The upper leg link of a walking robot turns on a hip servo and carries the knee's link at its lower end. Datum: the hip axis, at the servo's middle.

- Servo horn: 22 mm across, face at 20.5 mm, four M2 threads on a 16 mm circle.
- Opposite side: a fixed bush, 8 mm across, from 19.5 mm out to a retaining flange at 24.5 mm.
- Knee link: a flat base 52.5 mm from the axis, with M2 holes on a 16 x 16 mm square. It has slots of 6.2 x 2.2 and 3.7 x 2.2 mm, 6.5 mm to each side of the middle, the wider one towards the horn, and must not go on backwards.
- Swing: 90 degrees forward, 30 back. The hip servo's own case hangs still between the arms, and its end corners reach 39.8 mm from the axis. Behind the axis hangs another servo; its end face, 21 to 44 mm back, lies 35.5 mm below the axis.
- Torque: up to 1.5 N m, in the drive direction or sideways.
- Two flat leads run down the horn's side.
- 80 a year.

A link on the horn alone would put the sideways 1.5 N m into the servo's bearing. With a second arm on the bush, it becomes 1.5 / 0.0445 = 34 N in each arm. So this is a fork: 41 mm inside, with arms 3.5 mm thick and 27.5 mm wide.

At stall each horn screw carries 1.5 / (4 x 0.008) = 47 N. On 2.1 mm of nylon that is 11 MPa. The holes are drilled to 2.2 mm after sintering, so the shanks bear even when the clamping has crept away.

The base is a 2 mm web with ribs. The front rib is 13.5 mm high, web included. The rear one is only 2.4 mm, since a high one would strike the servo behind at 30 degrees back.

Two keys, 6 and 3.5 mm wide, fit the knee link's slots in one way only. Four nut pockets have crush ribs, so the nuts stay put. A bridge in the horn's arm, 41 mm from the axis, takes the leads' tie. Sintered PA12 forms all this without a mould.

CAD program (CadQuery, mm):

```python
"""Thigh fork. The origin is on the hip axis, at the servo's middle; x runs down to the knee link, y forwards, and z along the axis towards the horn."""

import math
import cadquery as cq

M2_HOLE = 2.3
M2_SEAT = 4.4
M2_POCKET = 4.3  # across flats, for a screw's head or a nut
CRUSH_FLATS, CRUSH_D, CRUSH_H = 3.6, 1, 1.2  # three ribs in a nut's pocket; the nut, 4 across, crushes each by 0.2
GRID = 8  # Bioloid hole grid
WEB = 2  # plastic under each M2 head and nut
SQUARE = [(x, y) for x in (-GRID, GRID) for y in (-GRID, GRID)]
CROSS = [(GRID, 0), (0, GRID), (-GRID, 0), (0, -GRID)]  # Dynamixel horn: M2 on a circle of 16
LEAD_IN = 0.5
HORN_PILOT = 2.1
SPIGOT_H = 1.3
SPIGOT_CHAMFER = 0.4
BRIDGE_W = 4
BRIDGE_T = 2
TIE_WAY = (3.2, 1.6)
FAR_TIE = 41
WINDOW = 8
BUSH_CHAMFER = 0.3
FORK_GAP = 20.5
ARM_T = 3.5
ARM_R = 11.5
FORK_BORE = 8.3
HORN_SEAT = 1.4
RING_D = 6.2
RING_H = 0.3
SIDE_HOLE = 1.8
CRADLE_R, CRADLE_H, CRADLE_ARC = (11.1, 12.3), 0.8, 110  # the horn's rim stops in it
BOSS_D, BOSS_H, RIB_INSIDE, TIE_BAR, TIE_SLOT = 6.8, 1.6, 10.8, 4.5, 2
LONG_REACH = 52.5
LONG_W = 27.5
THIGH_RIB = 13.5
REAR_RIB = 2.4  # low, so that the fork swings 30 degrees back past the servo behind the axis
BASE_WINDOW = (7, 11)  # between the thigh's keys
THIGH_KEYS, THIGH_KEY_T = (6, 3.5), 2  # unlike, so that the knee link goes on one way only
BEVEL = (5, 5.5)
RIB_R = 4


def level(z):
    return cq.Workplane("XY", origin=(0, 0, z))


def front(y):
    """The plane at y that looks towards -y; its axes are x and z."""
    return cq.Workplane("XZ", origin=(0, y, 0))


def side(x):
    """The plane at x that looks towards +x; its axes are y and z."""
    return cq.Workplane("YZ", origin=(x, 0, 0))


def crush_ribs(x, points):
    """A rib on every other flat of each nut's pocket."""
    r = (CRUSH_FLATS + CRUSH_D) / 2
    angles = [math.radians(a) for a in (60, 180, 300)]
    ribs = [(y + r * math.cos(a), z + r * math.sin(a)) for y, z in points for a in angles]
    return side(x).pushPoints(ribs).circle(CRUSH_D / 2).extrude(-CRUSH_H)


def tie_way(x, z, depth):
    """Two slots, and the room behind the bridge between them."""
    slots = level(z).center(x, 0).rect(TIE_WAY[0], BRIDGE_W + 2 * TIE_WAY[1]).extrude(-depth)
    bridge = level(z).center(x, 0).rect(TIE_WAY[0], BRIDGE_W).extrude(-BRIDGE_T)
    return slots.cut(bridge)


def tangent_point(point, turn):
    """Where a line from the point touches the round end of a fork's arm."""
    angle = math.atan2(point[1], point[0]) + turn * math.acos(ARM_R / math.hypot(*point))
    return ARM_R * math.cos(angle), ARM_R * math.sin(angle)


def u_section(reach, half, bevel):
    """A fork seen along y, with bevelled corners at its base."""
    return front(0).polyline([
        (-20, -half),
        (reach - bevel[0], -half),
        (reach, bevel[1] - half),
        (reach, half - bevel[1]),
        (reach - bevel[0], half),
        (-20, half),
    ]).close()


def rib_room(way, reach, half):
    """The room between a rib and the arms, with a radius in each corner."""
    return (
        front(way * RIB_INSIDE)
        .polyline([(-20, -half), (reach, -half), (reach, half), (-20, half)]).close()
        .extrude(-way * 30)
        .edges("|Y and >X").fillet(RIB_R)
    )


def cradle(z):
    """An arc on the inside of the horn's arm, on the side of the base."""
    inner, outer = CRADLE_R
    return (
        front(0)
        .polyline([(inner, z - CRADLE_H), (outer, z - CRADLE_H), (outer, z), (inner, z)]).close()
        .revolve(CRADLE_ARC, (0, 0), (0, 1))
        .rotate((0, 0, 0), (0, 0, 1), -CRADLE_ARC / 2)
    )


def arm_lead_in(first, last, z):
    """A chamfer round the inner edge of an arm's end, so that the servo slides in."""
    start = math.degrees(math.atan2(first[1], first[0]))
    end = math.degrees(math.atan2(last[1], last[0]))
    out = math.copysign(2 * LEAD_IN, z)
    return (
        front(0)
        .polyline([(ARM_R - LEAD_IN, z), (ARM_R + LEAD_IN, z), (ARM_R + LEAD_IN, z + out)]).close()
        .revolve((end - start) % 360, (0, 0), (0, 1))
        .rotate((0, 0, 0), (0, 0, 1), start)
    )


def fork(corners, reach, side_holes, ribs, tie):
    """Two arms with the horn's holes, and a ribbed base with pockets on the grid; the horn's arm is the upper one."""
    gap = FORK_GAP
    outside, floor = gap + ARM_T, reach - WEB
    grid = [(y, GRID * k) for y in (-GRID, GRID) for k in range(-2, 3)]
    gusset = BEVEL[0] - 1.5
    first, last = tangent_point(corners[0], 1), tangent_point(corners[-1], -1)

    part = (
        level(0)
        .polyline([first, *corners, last])
        .threePointArc((-ARM_R, 0), first)
        .close()
        .extrude(outside, both=True)
        .intersect(u_section(reach, outside, BEVEL).extrude(40, both=True))
        .cut(u_section(floor, gap, (gusset, gusset)).extrude(RIB_INSIDE, both=True))
    )
    for way, rib in zip((-1, 1), ribs):
        part = part.cut(rib_room(way, reach - rib, gap))

    pockets = (
        side(floor)
        .transformed(rotate=(0, 0, 90))
        .pushPoints([(z, -y) for y, z in grid])
        .polygon(6, M2_POCKET / math.cos(math.pi / 6))
        .extrude(-gusset - 1)
    )
    window = side(reach).rect(*BASE_WINDOW).extrude(-WEB - BOSS_H).edges("|X").fillet(LEAD_IN)
    part = (
        part
        .union(side(floor).pushPoints(grid).circle(BOSS_D / 2).extrude(-BOSS_H))
        .cut(pockets)
        .union(crush_ribs(floor, SQUARE))
        .cut(side(floor).pushPoints(grid).circle(M2_HOLE / 2).extrude(WEB))
        .cut(window)
    )

    # a cable window in each corner, and a slot for a cable tie beside it
    for s in (-1, 1):
        part = part.cut(
            side(floor).center(0, s * (gap + TIE_BAR / 2)).rect(WINDOW + 0.5, 3 * TIE_BAR).extrude(-BEVEL[0])
        )
        part = part.cut(
            side(reach).center(0, s * (gap - TIE_BAR - TIE_SLOT / 2)).rect(WINDOW - 2, TIE_SLOT).extrude(-WEB - gusset)
        )

    for way in (-1, 1):
        part = (
            part
            .union(level(way * outside).pushPoints(CROSS).circle(RING_D / 2).extrude(way * RING_H))
            .cut(level(way * (outside - HORN_SEAT)).pushPoints(CROSS).circle(M2_SEAT / 2).extrude(way * ARM_T))
        )
    part = part.cut(level(0).pushPoints(CROSS).circle(HORN_PILOT / 2).extrude(outside, both=True))

    for way in (-1, 1):
        arm_face = cq.Workplane(cq.Plane((0, 0, way * outside), (1, 0, 0), (0, 0, way)))
        part = (
            part
            .copyWorkplane(arm_face)
            .cskHole(FORK_BORE, FORK_BORE + 2 * BUSH_CHAMFER, 90, ARM_T)
            .cut(arm_lead_in(first, last, way * gap))
            .cut(level(way * outside).pushPoints(side_holes).circle(SIDE_HOLE / 2).extrude(-way * ARM_T))
        )
    return part.cut(tie_way(tie, outside, ARM_T)).union(cradle(gap))


def straight_arm(start, reach, width):
    return [(start, width / 2), (reach, width / 2), (reach, -width / 2), (start, -width / 2)]


def side_holes(*steps):
    return [(GRID * k, y) for k in steps for y in (-GRID, GRID)]


def spigot(x, z, width):
    """A pilot with a lead-in, raised from a face."""
    return (
        side(x)
        .center(0, z)
        .rect(width, THIGH_KEY_T)
        .extrude(SPIGOT_H)
        .faces(">X").edges().chamfer(SPIGOT_CHAMFER)
    )


thigh = fork(
    straight_arm(2 * GRID, LONG_REACH, LONG_W),
    LONG_REACH,
    side_holes(2, 4),
    ribs=(REAR_RIB, THIGH_RIB),
    tie=FAR_TIE,
)
for s, width in zip((1, -1), THIGH_KEYS):
    thigh = thigh.union(spigot(LONG_REACH, s * (BASE_WINDOW[1] + THIGH_KEY_T) / 2, width))

result = thigh
```
